Cargo drones set down on grass, gravel and concrete. This part cushions one end of a landing runner.
- It fits the end of a 30 mm round tube and must stay on by itself, yet come off by hand when worn.
- The runner's leg clamp, 35 mm across on the same axis, must not touch the ground; it begins 174 mm from the tube's end.
- A hard landing brings 1650 N on each foot.
- No sharp edges that catch in grass.
- Dry weather, with stones and scraping.
- 400 a year, plus spares.

One soft piece can both cushion and grip, so the foot is a thick sleeve of dense foam, blown in a split mould round a core pin. At 400 a year plus spares, a simple mould is justified.

The bore is 28 mm for a 30 mm tube. The stretch holds the foot without glue or screws, and it still pulls off by hand.

The outside is 54 mm across, which holds the tube's axis 27 mm up and the 35 mm clamp 9.5 mm off flat ground. A hard landing uses up part of that, because the runner bends: it is an aluminium tube with a 1.5 mm wall, and the foot's middle lies 157 mm out from the leg. The overhang gives by 1650 × 157³ / (3 × 71000 × 13700) = 2.2 mm, and the tube's turn at the leg, about 0.02 rad, adds some 3 mm. So the foam can squash by only about 4 mm, a third of the 12 mm under the tube, before metal touches. Squashed by 4 mm, the round outside bears on a strip 2 × √(27² − 23²) = 28 mm wide. Over a length of 88 mm the landing load spreads to about 1650 / (88 × 28) = 0.67 MPa on average. The squash fades to nothing at the strip's edges, so the middle takes about half as much again, 1 MPa. The foam must be a grade that squashes by no more than a third under 1 MPa. Before the grade is settled, a trial foot on its tube, pressed on a flat plate with 1650 N, must give by no more than 4 mm. It must also still come off by hand, since a stiffer foam grips harder.

Both outer rims are rounded by 5 mm so that they slide over grass. Two shallow grooves run round the outside at thirds of the length.

The model, in build123d:

```python
"""Foot."""

from build123d import *

GEAR_D = 30
FOOT_D, FOOT_L, FOOT_EDGE, FOOT_GROOVE, FOOT_GRIP = 54, 88, 5, 1.5, 2

with BuildPart() as foot:
    with BuildSketch(Plane.XZ) as section:
        with Locations(((GEAR_D - FOOT_GRIP) / 2, 0)):
            Rectangle((FOOT_D - GEAR_D + FOOT_GRIP) / 2, FOOT_L, align=(Align.MIN, Align.MIN))
        fillet(section.vertices().group_by(Axis.X)[-1], FOOT_EDGE)
        with Locations([(FOOT_D / 2, FOOT_L * k / 3) for k in (1, 2)]):
            Circle(FOOT_GROOVE, mode=Mode.SUBTRACT)
    revolve(axis=Axis.Z)

result = foot.part
```
